- Base of a hand tool that scores glass fibre; 2,000 a year, bright metallic red.
- Datum: x = 0 blade plane, y = 0 clamp centre (rear positive), z = 0 underside.
- Hinge shaft: 5 mm, y 38, z 32. Press plate fills x ±7.4; lid ears start at ±12.7.
- Guide rail along y, 7 wide: back at x -15, centre z 11.2, M2 screws at y ±7.5. Must lie square to the fibre.
- Slider on the rail, z 3.1 to 20, carries a 20 mm disc: centre z 20, y -5.5 to 7.5.
- Blade arm on the slider: x -3 to -1, rises through the deck at y -8 to 23.
- Slider's drive spring: its rod's 4.2 mm head bears on the front wall at x 3.2, z 6.6.
- Slider's height screw: turned from below at x -1.6, y -16.5, with the lid open.
- Lower jaws: underside z 26.5, M2 screws at x ±7, y ±8.5.
- Release pin: 2.5 mm, vertical, x -5.6, y 14.4.
- Return lever enters from above, x -2.7 to 5.3, y 25 to 41.
- Fibre holder: seat z 25, x -42 to -13.5, M2 screws at x -38.3 and -21.5, y -5.3. It overhangs the seat to x -46.7 and, above the deck, to x -9.1.
- Side panel closes x = 13.5; M2 screws at y -26.5 and 40.5, z 14.
- Transport slide underneath, y 28.5 to 40.5, x 1.8 to 13.5 with its 4 mm throw. An M3 ball plunger in the rear wall, x 7.65, z 4.5, holds it.
- Thumb load: 25 N down at y -11.5.

Everything that sets the cut hangs on this piece, so rail seat, jaw seats and hinge belong in one block. I mill it from 6061 and anodise it red; 2,000 a year doesn't repay a casting die.

The slider's chamber is cut from the panel side. That leaves a 2.5 mm floor and a 3 mm deck in one piece. The pocket is 28.5 mm deep, so its corners have 3.5 mm radii for a stout cutter. A 1 mm shoulder at z 7.7 lines up the rail. The rail's screw holes end blind in the wide wing that also carries the holder's ledge.

Slots in the deck pass disc, arm and lever. Its 3 mm take the jaws' M2 threads.

Two lugs, 5 mm thick, fill the gaps between plate and lid ears with 0.1 to 0.2 mm to spare. They are bored in line. A 25 N press by itself pulls up on them with only about 25 x 11.5/38 = 8 N.

CAD program (FreeCAD, mm):

```python
"""Body."""

import math

import FreeCAD as App
import Part
from FreeCAD import Vector

FRONT, REAR, DECK, SEAM, EDGE = -30.5, 44, 26.5, 13.5, 1
WING_X, WING_Y = -29.5, 11
BODY_PLAN = [(SEAM, FRONT), (SEAM, REAR), (-19.5, REAR, 2), (-19.5, 28, 6), (-18, 24, 6), (-18, WING_Y, 4.5), (WING_X, WING_Y, 2),
             (WING_X, -WING_Y, 2), (-18.5, -WING_Y, 4.5), (-18.5, -20.5, 3), (-14.5, FRONT, 2)]
LEDGE_X, LEDGE_Z, LEDGE_CORNER, LEDGE_ROOT, LEDGE_EDGE, BED_X, BED_Z = -42, 19.5, 3.5, -24.5, 0.6, -13.5, 25
LEDGE_SIDE = [(LEDGE_ROOT, WING_Y), (LEDGE_X + LEDGE_CORNER, WING_Y, 1), (LEDGE_X, WING_Y - LEDGE_CORNER, 1)]
LEDGE_PLAN = LEDGE_SIDE + [(x, -y, *rest) for x, y, *rest in LEDGE_SIDE[::-1]]
HINGE_Y, HINGE_Z, SHAFT_D, LUG_X, LUG_R = 38, 32, 5, (7.5, 12.5), 4.5
WINDOW_X, WINDOW_Y = (-3.5, 5), (-18.5, 17)
ARM_SLOT_X, ARM_SLOT_Y = (WINDOW_X[0], 1.5), (10, 27)
TRACK_X, TRACK_Y, TRACK_Z, TRACK_R = -15, (-24, 37), (2.5, 23.5), 3.5  # slider pocket
LEVER_SLOT_X, LEVER_SLOT_Y, LEVER_SLOT_Z, LEVER_SLOT_R = (-3, 5.8), (25, 41.3), 8.2, 2.9
PANEL_SCREWS = [(-26.5, 14), (40.5, 14)]
FEET = [(-10, -24), (-23.5, 0), (-13.5, 38)]
FOOT_D = 8
FOOT_SINK = 1.2
M2 = 2
M2_DEEP = 5
CORNER = 1.7  # inside corners that a 3.175 cutter leaves
PAD_X = 7
SEAT_SCREW_Y = 8.5
SEAT_SCREWS = [(i * PAD_X, j * SEAT_SCREW_Y) for i in (-1, 1) for j in (-1, 1)]
BLADE_Y = 7.5
COCKED = 13
RAIL_W = 7
RAIL_PITCH = 15
RAIL_Z = 11.2
RAIL_SCREWS, RAIL_SHOULDER = [(i * RAIL_PITCH / 2, RAIL_Z) for i in (-1, 1)], 1
HEIGHT_SCREW = (-1.6, -11)
KEY_HOLE, KEY_HOLE_D = (HEIGHT_SCREW[0], HEIGHT_SCREW[1] + BLADE_Y - COCKED), 3.5  # with the lid open a key reaches the slider's height screw through this hole in the floor
DRIVE_X = 3.2
DRIVE_Z = 6.6
ROD_HEAD_D = 4.2
NEST_X, NEST_Y, NEST_R = (DRIVE_X - ROD_HEAD_D / 2 - 0.1, DRIVE_X + ROD_HEAD_D / 2 + 0.1), TRACK_Y[0] + 1.6, 3.5  # the rod's head centres in this hollow of the front wall
RELEASE = (-5.6, 14.4)
RELEASE_D = 2.5
LOCK_X, LOCK_L, LOCK_THROW, LOCK_SLOT_Y, LOCK_BASE, LOCK_SINK, LOCK_Y = 1.8, 7.7, 4, 32.5, 6.2, 1, (28.5, 40.5)
DETENT_Z = 4.5
PLUNGER_D = 3
DETENT_X = LOCK_X + (LOCK_L + LOCK_THROW) / 2
HOLDER_SCREWS = [(-38.3, -5.3), (-21.5, -5.3)]
HOLDER_TAP = 4.5


def outline(*corners):
    """A face through corners (u, v) or (u, v, radius)."""
    points = [Vector(c[0], c[1], 0) for c in corners]
    rounds = []
    for i, corner in enumerate(corners):
        radius = corner[2] if len(corner) == 3 else 0
        point = points[i]
        back = (points[i - 1] - point).normalize()
        ahead = (points[(i + 1) % len(points)] - point).normalize()
        half = back.getAngle(ahead) / 2
        reach = radius / math.tan(half)
        middle = point + (back + ahead).normalize() * (radius / math.sin(half) - radius)
        rounds.append((radius, point + back * reach, middle, point + ahead * reach))
    edges = []
    for last, (radius, start, middle, end) in zip(rounds[-1:] + rounds[:-1], rounds):
        edges.append(Part.LineSegment(last[3], start).toShape())
        if radius:
            edges.append(Part.Arc(start, middle, end).toShape())
    return Part.Face(Part.Wire(edges))


def panel(us, vs, radius=0):
    """A rectangle between two spans."""
    return outline(*[(us[i], vs[j], radius) for i, j in ((0, 0), (1, 0), (1, 1), (0, 1))])


def along_x(face, x0, x1):
    face.Placement = App.Placement(Vector(x0, 0, 0), App.Rotation(Vector(1, 1, 1), 120))  # u along y, v along z
    return face.extrude(Vector(x1 - x0, 0, 0))


def along_z(face, z0, z1):
    return face.translated(Vector(0, 0, z0)).extrude(Vector(0, 0, z1 - z0))


def chamfer_top(solid, z, open_x, size):
    """Chamfer the edges at height z, but not the one at open_x."""
    edges = [
        e for e in solid.Edges
        if abs(e.CenterOfMass.z - z) < 0.001 and abs(e.CenterOfMass.x - open_x) > 0.001
    ]
    return solid.makeChamfer(size, edges)


def holes(points, d, depth, direction=Vector(0, 0, -1)):
    """Holes that go down from points."""
    return [Part.makeCylinder(d / 2, depth, point, direction) for point in points]


body = chamfer_top(along_z(outline(*BODY_PLAN), 0, DECK), DECK, SEAM, EDGE)
body = body.cut(along_z(panel((LEDGE_X, BED_X), (-WING_Y - 1, WING_Y + 1), 2), BED_Z, DECK))
body = body.cut(along_z(panel((LEDGE_X, LEDGE_ROOT), (-WING_Y, WING_Y)), LEDGE_Z, DECK))
ledge = chamfer_top(along_z(outline(*LEDGE_PLAN), LEDGE_Z, BED_Z), BED_Z, LEDGE_ROOT, LEDGE_EDGE)
body = body.fuse(ledge).removeSplitter()
for j in (-1, 1):
    run_out = Part.makeCone(
        2 * LEDGE_EDGE, 0, 2 * LEDGE_EDGE,
        Vector(LEDGE_ROOT, j * (WING_Y + LEDGE_EDGE), BED_Z), Vector(0, 0, -1),
    )
    body = body.cut(run_out)  # the chamfer runs out

for x in (LUG_X[0], -LUG_X[1]):
    sides = Part.makePolygon([
        Vector(x, HINGE_Y - LUG_R, HINGE_Z),
        Vector(x, HINGE_Y - LUG_R, DECK),
        Vector(x, HINGE_Y + LUG_R, DECK),
        Vector(x, HINGE_Y + LUG_R, HINGE_Z),
    ])
    crown = Part.Arc(
        Vector(x, HINGE_Y + LUG_R, HINGE_Z),
        Vector(x, HINGE_Y, HINGE_Z + LUG_R),
        Vector(x, HINGE_Y - LUG_R, HINGE_Z),
    ).toShape()
    lug = Part.Face(Part.Wire(sides.Edges + [crown])).extrude(Vector(LUG_X[1] - LUG_X[0], 0, 0))
    body = body.fuse(lug)

(left, right), (front, rear) = LEVER_SLOT_X, LEVER_SLOT_Y
lever_slot = outline((left, front), (right, front, CORNER), (right, rear, LEVER_SLOT_R), (left, rear, LEVER_SLOT_R))
nest = Part.makeCylinder(NEST_R, NEST_X[1] - NEST_X[0], Vector(NEST_X[0], NEST_Y, DRIVE_Z), Vector(1, 0, 0))
for pocket in (
    along_x(panel(TRACK_Y, TRACK_Z, TRACK_R), TRACK_X + RAIL_SHOULDER, SEAM),
    along_x(panel(TRACK_Y, (RAIL_Z - RAIL_W / 2, TRACK_Z[1]), TRACK_R), TRACK_X, SEAM),  # the rail lies on this shoulder
    along_z(panel(WINDOW_X, WINDOW_Y, CORNER), TRACK_Z[1], DECK),
    along_z(panel(ARM_SLOT_X, ARM_SLOT_Y, CORNER), TRACK_Z[1], DECK),
    along_z(lever_slot, LEVER_SLOT_Z, DECK),
    nest,
    along_x(panel((LOCK_SLOT_Y, TRACK_Y[1]), (-3, LOCK_BASE + 3), 2), LOCK_X, SEAM),
    along_z(panel((LOCK_X - 2, SEAM + 3), (LOCK_Y[0] - 0.5, LOCK_Y[1] + 0.5), 2.1), 0, LOCK_SINK),
):
    body = body.cut(pocket)

inward = Vector(-1, 0, 0)
drilled = (
    holes([Vector(SEAM, HINGE_Y, HINGE_Z)], SHAFT_D, 2 * SEAM, inward)
    + holes([Vector(SEAM, y, z) for y, z in PANEL_SCREWS], M2, M2_DEEP + 1, inward)
    + holes([Vector(TRACK_X, y, z) for y, z in RAIL_SCREWS], M2, M2_DEEP, inward)
    + holes([Vector(x, y, DECK) for x, y in SEAT_SCREWS], M2, DECK - TRACK_Z[1])
    + holes([Vector(*RELEASE, DECK)], RELEASE_D, DECK - TRACK_Z[1])
    + holes([Vector(x, y, BED_Z) for x, y in HOLDER_SCREWS], M2, HOLDER_TAP)
    + holes([Vector(x, y, FOOT_SINK) for x, y in FEET], FOOT_D + 0.4, FOOT_SINK)
    + holes([Vector(*KEY_HOLE, TRACK_Z[0])], KEY_HOLE_D, TRACK_Z[0])
    + holes([Vector(DETENT_X, TRACK_Y[1], DETENT_Z)], PLUNGER_D, REAR - TRACK_Y[1], Vector(0, 1, 0))
)
for hole in drilled:
    body = body.cut(hole)

result = body.removeSplitter()
Part.show(result)
```
